The left side of a robot's ball hopper must hold back 150 mm foam balls from x −256 to −30, up to at least 500 mm above the floor, and let the drivers see them. Here x runs rearward from the frame's centre and z up from the floor, in mm.

It stands on the outer face of a frame rail that has 4.9 mm rivet holes at x −85 and −35, z 54 and 76. Printed blocks of a cross wall meet it at x −46, z 179, 191, 229 and 241. A main breaker hangs behind it on M5 standoffs at (−108, 157) and (−76, 213); a finger must reach its button near (−92, 185). An intake bracket fills the same plane ahead of a line from (−150, 48) through (−150, 88) to (−198, 240), up to z 252. A plywood block on the bumper takes that plane too, from x −145 to −105 and z 52 to 96. Other robots may hit the wall. One is needed a year.

The wall has to be clear and survive knocks, which points to polycarbonate: acrylic would crack. A 3 mm sheet is stiff enough for foam balls and gives way when hit. It is flat, so it is routed in one piece, 231 mm wide and up to z 546.

The bracket and the bumper's block take the lower front corner. The outline therefore steps back there, and only a leg, 75 mm wide at its foot, from x −100 to −25, runs down to the rail and its four rivets. Above the bracket, from z 262, the wall is 226 mm wide, from x −256 to −30.

If the wall's rear edge ran straight down at x −30, the two rivets at x −35 would sit only 5 mm from it: 2.55 mm of sheet would be left beside each hole, and a knock could tear it out. Below z 88 the leg therefore runs back to x −25, which gives these rivets 10 mm, two diameters.

Holes of 3.8 mm let tapping screws through into the printed blocks. The breaker hangs on two 5.5 mm holes, with a 36 mm finger hole between them, so power can be cut from outside. Rows of 5.1 mm holes for cable ties follow the top and both upright edges.

The part in CadQuery (millimetres):

```python
"""Left wall, drawn lying flat: x is the brief's x, y its height z above the floor, and z runs outward from the rail's face."""

import math
import cadquery as cq


def polar(radius, angle, centre=(0, 0)):
    return (centre[0] + radius * math.cos(math.radians(angle)), centre[1] + radius * math.sin(math.radians(angle)))


def heading(start, end):
    return math.degrees(math.atan2(end[1] - start[1], end[0] - start[0]))


M5_CLEAR = 5.5
RIVET_HOLE = 4.9
TAPPING_CLEAR = 3.8
TIE_HOLE, HOLE_PITCH = 5.1, 25.4  # rows of holes for cable ties
WALL_RIVETS = (85, 35)
SIDE_RIVET_Z = (54, 76)
BREAKER_AT = (-92, 185)
BREAKER_SCREW = (16, 28)
FINGER_HOLE = 36
WALL_T = 3
BLOCK = 12
BLOCK_HOLES = (14, 6)
WALL_TOP = 546
WALL_FRONT = -256
LEFT_WALL_END = -30
LEFT_FOOT = (-25, 88)  # the leg runs back to this x below this z, two diameters from its last rivets
WALL_FOOT = (100, 42, 126)
WALL_NOTCH = [(WALL_FRONT, 262), (-192, 262), (-146, WALL_FOOT[2]), (-WALL_FOOT[0], WALL_FOOT[2]), (-WALL_FOOT[0], WALL_FOOT[1])]
DIVIDER_X = -55
DIVIDER_BLOCKS = (185, 235)
CORNER_R = 4
STEP_R = 0.45 * (LEFT_FOOT[0] - LEFT_WALL_END)  # the short step above the foot has no room for the full radius


def row(start, end):
    """Holes on the inch pitch, centred between two points."""
    count = int(math.dist(start, end) / HOLE_PITCH)
    spare = (math.dist(start, end) - count * HOLE_PITCH) / 2
    return [polar(spare + k * HOLE_PITCH, heading(start, end), start) for k in range(count + 1)]


def both_ways(values):
    return [sign * value for value in values for sign in (-1, 1)]


def shifted(centre, offset):
    return [(centre[0] + sign * offset[0], centre[1] + sign * offset[1]) for sign in (-1, 1)]


def on_step(edge):
    return abs(edge.Center().y - LEFT_FOOT[1]) < 0.1


LEFT_BLOCK_HOLES = [(DIVIDER_X + WALL_T + BLOCK / 2, z + dz) for z in DIVIDER_BLOCKS for dz in both_ways(BLOCK_HOLES[1:])]


def wall_rivets(end):
    return [(x, z) for x in both_ways(WALL_RIVETS) if x < end for z in SIDE_RIVET_Z]


end = LEFT_WALL_END
back = [(LEFT_FOOT[0], WALL_FOOT[1]), LEFT_FOOT, (LEFT_WALL_END, LEFT_FOOT[1])]
lowest_tie = 270

wall = (
    cq.Workplane("XY")
    .polyline([*WALL_NOTCH, *back, (end, WALL_TOP), (WALL_FRONT, WALL_TOP)])
    .close()
    .extrude(WALL_T)
)
wall = wall.edges("|Z").filter(lambda e: not on_step(e)).fillet(CORNER_R)
wall = wall.edges("|Z").filter(on_step).fillet(STEP_R)

ties = (
    row((WALL_FRONT + 6, WALL_TOP - 8), (end - 6, WALL_TOP - 8))
    + row((WALL_FRONT + 8, 280), (WALL_FRONT + 8, WALL_TOP - 28))
    + row((end - 8, lowest_tie), (end - 8, WALL_TOP - 28))
)

result = (
    wall.faces(">Z")
    .workplane(origin=(0, 0, WALL_T))
    .pushPoints(wall_rivets(end))
    .hole(RIVET_HOLE)
    .pushPoints(LEFT_BLOCK_HOLES)
    .hole(TAPPING_CLEAR)
    .pushPoints(shifted(BREAKER_AT, BREAKER_SCREW))
    .hole(M5_CLEAR)
    .pushPoints([BREAKER_AT])
    .hole(FINGER_HOLE)
    .pushPoints(ties)
    .hole(TIE_HOLE)
)
```
